A robot car that children glue together needs its left wall. Datum: x left from the centre line, y back from the front, z up from the underside.

- Outer face at x = 40. The controller's edge inside reaches x = 35.1.
- These pieces reach out to x = 38 and must find their own place: floor (z 0 to 8, from y = 16 back); front block (y 0 to 16, full height); tail cheek's tongue (y 174.5 to 182.5, above z = 16.5); lid block.
- The lid rests on the top edge, rising from z = 28 at y = 0 to 44 at y = 104. The lid block hangs 11 mm below it. Its front face starts 90.5 mm along the slope and leans back 30 degrees going down.
- Deck underside at z = 53, from y = 159.
- A hand must get in between lid and deck.
- A 4 mm wheel screw passes at (8, 7). The 4 mm rear axle, at (186, 12.5), comes in from below.
- 25 N down near the rear. 50 a year.

Plywood 4 mm thick puts the inner face at x = 36, 0.9 mm clear of the controller. Rebates 2 mm deep then let floor, front block, cheek and lid block reach x = 38, and show a child where each belongs. They run out past the edges where they can; their closed corners have the cutter's 2.5 mm radius.

The top edge follows the lid, dips in two arcs of 22 and 33 mm radius, and climbs to the deck. At its lowest, y = 126, the wall is still 22 mm high, 14 mm above the floor's top. The 25 N lands near the rear axle, so it hardly bends this waist.

The wall stops at y = 182.5, which leaves 1.5 mm in front of the axle and nothing below it to block the way in.

The wheel screw gets a 4.1 mm hole. Three 1 mm holes start the brads, two into the floor and one into the lid block, which hold while the glue sets.

The part in FreeCAD (millimetres):

```python
"""Left side, lying with its inner face up: x runs back from the front, height above the underside runs along -y, and z runs inward from the outer face."""

import math
import FreeCAD as App
import Part
from FreeCAD import Vector

PLY = 4
REBATE = PLY / 2
FLOOR_T = 8
FRONT_H, BONNET_H, TAIL_H = 28, 44, 53
BONNET_L = 104
SIDE_L = 182.5
COCKPIT_FRONT_R, COCKPIT_REAR_R = 22, 33
SLOPE = math.degrees(math.atan2(BONNET_H - FRONT_H, BONNET_L))
FRONT_BLOCK_L = 16
AXLE_NOTCH = (7.5, 16.5)  # open below, 2 clear of the axle
LAP_L, LAP_FROM = 8, AXLE_NOTCH[1]  # the tail cheek's half lap on the side
ROUTED_R, RUN_OUT = 2.5, 6  # inside corners, and how far a rebate runs on past an edge
BRAD_PILOT = 1
FLOOR_BRADS, LID_BLOCK_BRAD = [(85, FLOOR_T / 2), (21, FLOOR_T / 2)], (98, 35.5)
LID_L = 105
HOOK_AT = 90.5
HOOK_ANGLE = 30
LID_BLOCK_H = 11
CLEAR = {2: 2.2, 2.2: 2.4, 2.5: 2.7, 2.9: 3.2, 3: 3.2, 3.5: 3.8, 4: 4.1}
PIVOT_D = 4
FRONT_AXLE = (8, 7)


def prism(points, height):
    corners = [Vector(x, y, 0) for x, y in points]
    return Part.Face(Part.makePolygon(corners + corners[:1])).extrude(Vector(0, 0, height))


def edges_at(shape, point):
    """The upright edges over a point of the profile."""
    return [e for e in shape.Edges
            if math.hypot(e.CenterOfMass.x - point[0], e.CenterOfMass.y - point[1]) < 0.01]


def hook_at(depth):
    """A point of the lid blocks' undercut, along the lid and so far below it."""
    return HOOK_AT + depth * math.tan(math.radians(HOOK_ANGLE)), -depth


def side_rebates():
    """Seats of the floor and front block, the lid block and the tail cheek's lap."""
    height = REBATE + RUN_OUT
    floor_end = SIDE_L + RUN_OUT

    hook = prism([hook_at(-RUN_OUT), hook_at(LID_BLOCK_H),
                  (LID_L + RUN_OUT, -LID_BLOCK_H), (LID_L + RUN_OUT, RUN_OUT)], height)
    hook = hook.makeFillet(ROUTED_R, edges_at(hook, hook_at(LID_BLOCK_H)))
    hook.Placement = App.Placement(Vector(0, FRONT_H, 0), App.Rotation(Vector(0, 0, 1), SLOPE))

    floor = prism([(-RUN_OUT, -RUN_OUT), (floor_end, -RUN_OUT), (floor_end, FLOOR_T), (FRONT_BLOCK_L, FLOOR_T),
                   (FRONT_BLOCK_L, FRONT_H + RUN_OUT), (-RUN_OUT, FRONT_H + RUN_OUT)], height)

    lap = Part.makeBox(LAP_L + RUN_OUT, TAIL_H - LAP_FROM + RUN_OUT, height, Vector(SIDE_L - LAP_L, LAP_FROM, 0))
    lap = lap.makeFillet(ROUTED_R, edges_at(lap, (SIDE_L - LAP_L, LAP_FROM)))

    return [s.translated(Vector(0, 0, PLY - REBATE)) for s in (floor, lap, hook)]


def side_outline():
    low = Vector(BONNET_L + COCKPIT_FRONT_R, BONNET_H - COCKPIT_FRONT_R, 0)
    sweep = math.acos(1 - (TAIL_H - low.y) / COCKPIT_REAR_R)
    back = Vector(low.x + COCKPIT_REAR_R * math.sin(sweep), TAIL_H, 0)
    bonnet = Vector(BONNET_L, BONNET_H, 0)
    front_mid = Vector(low.x - COCKPIT_FRONT_R * math.sin(math.pi / 4),
                       BONNET_H - COCKPIT_FRONT_R * math.cos(math.pi / 4), 0)
    rear_mid = Vector(low.x + COCKPIT_REAR_R * math.sin(sweep / 2),
                      low.y + COCKPIT_REAR_R * (1 - math.cos(sweep / 2)), 0)
    straight = Part.makePolygon([back, Vector(SIDE_L, TAIL_H, 0), Vector(SIDE_L, 0, 0), Vector(0, 0, 0),
                                 Vector(0, FRONT_H, 0), bonnet])
    cockpit = [Part.Arc(bonnet, front_mid, low).toShape(), Part.Arc(low, rear_mid, back).toShape()]
    return Part.Face(Part.Wire(straight.Edges + cockpit))


part = side_outline().extrude(Vector(0, 0, PLY))

holes = [Part.makeCylinder(CLEAR[PIVOT_D] / 2, PLY + 2, Vector(*FRONT_AXLE, -1))]
for x, y in FLOOR_BRADS + [LID_BLOCK_BRAD]:
    holes.append(Part.makeCylinder(BRAD_PILOT / 2, PLY + 2, Vector(x, y, -1)))

for tool in holes + side_rebates():
    part = part.cut(tool)

result = part.mirror(Vector(0, 0, 0), Vector(0, 1, 0))
Part.show(result)
```
